- Protects the corners of an 83 kg indoor robot from scuffs and light knocks against door frames, furniture and van walls.
- Seat: the robot's 2.5 mm plastic skirt, an upright corner of 75 mm outside radius that turns through almost a quarter circle. The skirt runs from 42 to 193 mm above the floor.
- The knocks to expect come at 76 mm above the floor, level with the bumpers on the flat ends.
- Beside the curve, up to 3 mm of the flat faces are free.
- No screws may come through the skirt here, since a castor swings behind it.
- Wiped often; rubbed against walls; bright indoor light.
- 800 a year, the same part on all four corners.

What saves a thin skirt is distance and give, so the part is a hollow dome. It is pressed in EPDM, which stands light and cleaning, and is bonded on because screws are ruled out.

The outside is part of a sphere of 56 mm radius that stands 16 mm off the corner. A sphere has no edge to catch on a door frame. The wall is 5 mm, which leaves 11 mm of travel before the rubber meets the skirt.

The back is cut to the corner's 75 mm radius. There the dome is 106 mm wide and 78 mm high. The cut wall itself forms the bonding rim, nearly 8 mm wide at the top and more at the sides. At the bottom the dome hangs 5 mm below the skirt, so only about 2 mm of the rim are bonded there, which is its weak spot.

Without a vent, the bonded rim would also shut in the hollow's 27 cm³ of air. A flat wall pressed 8 mm into the dome takes up about 11 cm³ of that, which could raise the pressure by some 0.7 bar; this would stiffen the dome and push at the narrow bond. So the skirt's designer is asked for a 4 mm vent hole behind each dome, on the corner's middle line and 51 mm above the floor, drilled before the domes are bonded on. There it clears the bond below it by over 4 mm, and lets the air out into the castor's space.

The sphere's centre lies behind the seat, so both faces close steadily toward the crown. The piece leaves a two-part mould without undercuts, and the core carries the skirt's curve. It is symmetrical, so one mould serves every corner.

The part in FreeCAD (millimetres):

```python
"""Corner bumper. y is up in the robot; the origin lies on the axis of the skirt's corner, 76 above the floor."""

import FreeCAD as App
import Part
from FreeCAD import Vector

BASE_R = 75
DOME_R, DOME_OUT = 56, 16  # the rubber bumpers on the four corners
DOME_WALL = 5


def corner_room():
    """The skirt's corner about the y axis, and the hollow of the rubber bumper on it; z points outward."""
    skirt = Part.makeCylinder(BASE_R, 4 * DOME_R, Vector(0, 0, -2 * DOME_R))
    skirt = skirt.rotated(Vector(0, 0, 0), Vector(1, 0, 0), 90)
    hollow = Part.makeSphere(DOME_R - DOME_WALL, Vector(0, 0, BASE_R + DOME_OUT - DOME_R))
    return skirt.fuse(hollow)


dome = Part.makeSphere(DOME_R, Vector(0, 0, BASE_R + DOME_OUT - DOME_R))
dome = dome.cut(corner_room()).removeSplitter()

result = dome
Part.show(result)
```
